Each end of a small motor's winding needs a firm post that also connects it to the circuit board. Heights are from the board's underside.

- Board: 0.8 thick, with a plated hole 0.85 across; soldered on top. There is 3 mm of room above the board.
- Below: a plastic post, 2.4 x 1.6 in section, whose top is at -0.6 and which is over 4 mm deep. It must hold the pin against the pull of winding and soldering.
- Between post and board: the end of a 0.2 mm copper wire, wrapped round the pin and soldered.
- Current: 0.5 A running, 1 A at starting.
- Two to a motor, so 1,000,000 a year.

A million small pins that must take solder suggest a blanked part, so the pin is cut from 0.4 brass strip, C260, and tinned.

The shank is 0.5 wide, a little more than the strip's thickness, which suits blanking. Across its corners it measures 0.64, so it drops into the 0.85 hole with room for solder. At 1 A it carries 1 / (0.5 × 0.4) = 5 A/mm², which is light. The square edges also bite into the wrapped wire.

The length of 4.4 adds up from the neighbours: 2.0 in the plastic, 0.6 for the wraps, 0.8 through the board and 1.0 above it for the solder joint.

At the bottom a head 0.9 wide and 0.5 high sits inside the post. Plastic closes over its shoulders, so the pin can't be pulled out.

CAD program (CadQuery, mm):

```python
"""Terminal pin. Its head anchors it in the plastic post. Origin at the foot of the head, 2.6 below the board's underside; +Z is up."""

import cadquery as cq

PIN_W = 0.5
PIN_T = 0.4
PIN_L = 4.4
PIN_HEAD_W = 0.9
PIN_HEAD_L = 0.5
UP = (True, True, False)

head = cq.Workplane("XY").box(PIN_T, PIN_HEAD_W, PIN_HEAD_L, centered=UP)
pin = cq.Workplane("XY").box(PIN_T, PIN_W, PIN_L, centered=UP).union(head)

result = pin
```
